In a small printer, a lever lifts the print head and must stay up by itself. A bought spring plunger, M8 × 16 with a ball in its nose and thread lock on its thread, presses forward on the end of the lever's tail with up to 31 N. This part holds the plunger behind the tail and lets its depth be set by turning.

It is fixed to the rear edge of an upright aluminium side plate, 8 mm thick, which offers two M3 threads on its mid-plane, 10 mm above and 10 mm below the plunger's height. The plunger's axis is square to that edge and lies 6.5 mm outboard of the mid-plane. Its nose must sit level with the edge, and a screwdriver reaches it from behind. The place is dry, indoors. Production is 60 a year.

The plunger's axis lies 2.5 mm outside the plate, so the part is a small block that overhangs: 20 wide, 8 thick and 30 high. It is sawn from 20 × 8 flat bar in 304, so two of its sizes come with the stock and it needs no coating. It is then drilled, tapped and tumbled.

The M8 thread goes right through the 8 mm thickness, which is 6.4 turns. The 16 mm plunger stands out behind by about 8, where its slot is easy to reach. It laps the plate's edge by 1.5 mm, so its nose stops there when it is level; forced further, it would push the block off the plate. Steel holds this short thread better than aluminium when it is adjusted.

The ball pushes the block away from the plate and tips it about its inner edge. The force acts 10.5 mm from that edge and the screws 4 mm, so they share 31 × 10.5 / 4 = 81 N, or 41 N each, which is little for M3. Their holes are 3.4 mm and leave about 6 mm of metal to the plunger's thread.

The model, in CadQuery:

```python
"""Detent block, drawn about its middle: +X points outboard, +Y to the rear, +Z up.

The side plate (cheek) has its mid-plane at X = -6 and its rear edge at Y = -4; the plunger's height is Z = 0.
The cheek's and lever's places below are measured outboard from the middle of the printer's paper.
"""

import cadquery as cq

SIDES = (-1, 1)
CLEARANCE = {3: 3.4}
CHEEK_IN = 57
CHEEK_T = 8
CHEEK_OUT = CHEEK_IN + CHEEK_T
LEVER_T = 3
LEVER_X = CHEEK_OUT + 1
PLUNGER_D = 8
DETENT_BLOCK, DETENT_BLOCK_X = (20, 8, 30), CHEEK_IN + 10
PLUNGER_X = LEVER_X + LEVER_T / 2 - DETENT_BLOCK_X
DETENT_SCREWS = [(CHEEK_IN + CHEEK_T / 2 - DETENT_BLOCK_X, k * 10) for k in SIDES]

detent = (
    cq.Workplane("XY")
    .box(*DETENT_BLOCK)
    .faces("<Y")
    .workplane(origin=(0, 0, 0))
    .pushPoints([(PLUNGER_X, 0)])
    .hole(PLUNGER_D)
    .pushPoints(DETENT_SCREWS)
    .hole(CLEARANCE[3])
)

result = detent
```
